Steel core for a dragon's soft foam horn, 470 mm long and up to 78 mm thick.

- Datum: the jaw's pivot, on the head's middle plane; x ahead, y to the side, z up.
- Support: the inner face of an upright 3 mm steel side plate at y = 36. At x = 109 its top edge is at z = 137, and a lightening hole lies below z = 100.
- In the horn, the core runs along a line through (68, 48, 168) with the direction (-0.91, 0.40, 0.07). It should reach about two thirds of the way up the horn, which is bored to suit.
- Load: the horn's weight, and a visitor's tug of 150 N at the core's end.
- Each head has a left and a right horn. 120 a year in all.

One bend is enough. A short leg stands upright against the plate's inner face, and the core then turns through 86° and leaves over the plate's top edge along the horn's line. Because both legs lie in one plane, the same piece turned over serves the other horn, so all 120 are alike.

The core is solid 12 mm S355 bar, because 12 × 2 mm tube of the same steel is too weak. With 150 N at the end, 345 mm from the leg, the moment is 51.8 N m. Over the tube's 136 mm³ that gives 381 MPa, 7% above the 355 MPa yield, so a hard tug could leave the core bent. Over the bar's 170 mm³ the stress is 305 MPa, 14% below yield. The bar weighs 0.36 kg, 0.16 kg more than the tube would.

The leg starts at z = 100, clear of the lightening hole, and laps the plate for 37 mm, which is the length for the weld. The bend has a 24 mm radius, twice the diameter, and begins above the plate's edge, so the weld stays on straight bar. The core reaches 300 mm up the horn and leaves the tip soft.

The model, in CadQuery:

```python
"""Horn core, of solid bar. The origin is the middle of the leg's foot, not the jaw's pivot; X runs up the leg, and the bar bends toward +Z in the XZ plane."""

import math
import cadquery as cq

HORN_SEAT = ((68, 47, 180), (-380, 244, 212))
SKULL_GAP = 72
HORN_BAR, HORN_CORE = 12, (-12, 300, 100)  # a horn's bar: under the horn's axis, its reach into the horn, z of its foot in the skull


def aimed(origin, target, up=(0, 0, 1)):
    """A place whose X points from origin at target, with Z toward up."""
    x, up = (cq.Vector(target) - cq.Vector(origin)).normalized(), cq.Vector(up)
    return cq.Plane(origin=origin, xDir=x, normal=up - x * up.dot(x))


HORN_AT = aimed(*HORN_SEAT, up=(0, -0.1, 1))


def horn_path():
    """Up the inside of the skull's left side, and out along the horn."""
    under, reach, foot = HORN_CORE
    root, tip = HORN_AT.toWorldCoords((0, 0, under)), HORN_AT.toWorldCoords((reach, 0, under))
    corner = root + (tip - root) * (((SKULL_GAP - HORN_BAR) / 2 - root.y) / (tip.y - root.y))
    return cq.Vector(corner.x, corner.y, foot), corner, tip


def horn_bar_path():
    """In its own plane, so that it serves both sides."""
    foot, corner, tip = horn_path()
    leg, arm = (corner - foot).Length, (tip - corner).Length
    bend = (corner - foot).getAngle(tip - corner)
    reach = 2 * HORN_BAR * math.tan(bend / 2)
    c, s = math.cos(bend), math.sin(bend)
    return (
        cq.Workplane("XZ")
        .moveTo(0, 0)
        .lineTo(leg - reach, 0)
        .tangentArcPoint((leg + reach * c, reach * s), relative=False)
        .lineTo(leg + arm * c, arm * s)
    )


path = horn_bar_path()
d = HORN_BAR

result = cq.Workplane("YZ").circle(d / 2).sweep(path)
```
